A motor controller on a drone's arm needs a housing that also cools it. Datum: centre of the side facing the arm; x toward the motor, z away from the arm.

- The board is 80 x 56 x 1.6 mm. Its corners are cut away to clear the screws' bosses: from the end at y ±23 in to x ±35, then at 45 degrees to the long edge at x ±30. It sheds about 15 W through a 1 mm insulating pad, 80 x 46 mm, on its outward face.
- Soldered lead ends stand 1.1 mm proud of that face, along a strip at x 35 about 40 mm long.
- A flat lid, 1.21 mm thick, closes the side at z 0. M3 posts stand behind it at x ±37, y ±28.
- Power and phase leads leave at the motor end. A lamp on the board shines out of the other end into a glued lens.
- Propeller wash flows along y.
- The cover's opening is 70 mm wide in y.
- Spray and dust; the board will be potted. 400,000 a year.

Heat has to go from the board's outward face into the wash, so the housing is a tray whose floor is the heat sink. Die-cast A380 gives tray and fins in one open-and-shut die.

The tray is 88 x 64 x 17 mm with 2.4 mm walls. Twelve fins, 11 mm high and 60 mm long, run along y with the air. They add 15,800 mm² to the floor's 5,600. At an assumed 50 W/m²K that sheds about 1 W per degree, so 15 W should warm the case by some 15 degrees; to be tested.

The soldered ends would press through a 1 mm pad onto the metal. A well, 9 x 44 mm and 1.2 mm deep, lies under them and lets the pad give way. It leaves 1.2 mm of floor.

Four corner bosses take the M3 screws through case and lid; their heads sit clear of the end fins. A 44 mm notch lets the leads out and a 28 mm notch the light. Potting closes both. It must be clear, to pass the light, and both notches need a dam while it is poured, as they are cut 1 mm deeper than the board's inner face.

The part in CadQuery (millimetres):

```python
"""Controller case. Finned tray; the board lies on a thermal pad on its floor, and the leads' soldered ends push the pad into a well."""

import math
import cadquery as cq

SLIM_DRAFT = 0.6  # on deep ribs and cores
SIDES = (1, -1)
CLEAR = {3: 3.4, 4: 4.5, 5: 5.5}  # clearance holes
ESC_L = 88
ESC_W = 64
ESC_H = 17
ESC_WALL = 2.4
ESC_HOLES = [(x * 37, y * 28) for x in SIDES for y in SIDES]
ESC_NOTCHES = [(1, 22), (-1, 14)]  # for the wires and for the light: end, half width
FINS, FIN_PITCH, FIN_H = 12, 5.5, 11
ESC_PADS = {"power": (35, -14), "signal": (36, -4.2), "phases": (35, 10)}
JOINT_WELL, JOINT_WELL_DEPTH = (9, 44, 2), 1.2  # in the case's floor, under the soldered leads


def pad(at, length, width, radius, height, draft):
    """A block with round corners, standing on its centre; it narrows upward by the draft."""
    outline = cq.Sketch().rect(length, width).vertices().fillet(radius)
    return cq.Workplane("XY", origin=at).placeSketch(outline).extrude(height, taper=draft)


def notch(side, half):
    """The cutter for a notch in one end wall."""
    return (
        cq.Workplane("YZ", origin=(side * ESC_L / 2, 0, 0))
        .polyline([(half, -1), (half - 0.5, 13), (0.5 - half, 13), (-half, -1)])
        .close()
        .extrude(-4 * side)
        .edges("|X")
        .edges(">Z")
        .fillet(2)
    )


# the potting that covers the board and shuts the notches is not drawn
case = pad((0, 0, 0), ESC_L, ESC_W, 5, ESC_H, 1.5)
case = case.cut(
    pad((0, 0, 0), ESC_L - 2 * ESC_WALL, ESC_W - 2 * ESC_WALL, 5 - ESC_WALL, ESC_H - ESC_WALL, 2)
)
case = case.cut(pad((ESC_PADS["power"][0], 0, ESC_H - ESC_WALL), *JOINT_WELL, JOINT_WELL_DEPTH, 10))

fins = (
    cq.Workplane("XY", origin=(0, 0, ESC_H))
    .rarray(FIN_PITCH, 1, FINS, 1)
    .rect(2.4, 60)
    .extrude(FIN_H, taper=2)
)
case = case.union(fins)

for x, y in ESC_HOLES:
    case = case.union(pad((x + math.copysign(1.2, x), y, 0), 8.6, 5.8, 2.5, ESC_H - 1, -SLIM_DRAFT))
case = case.cut(cq.Workplane("XY").pushPoints(ESC_HOLES).circle(CLEAR[3] / 2).extrude(ESC_H))

for side, half in ESC_NOTCHES:
    case = case.cut(notch(side, half))

result = case
```
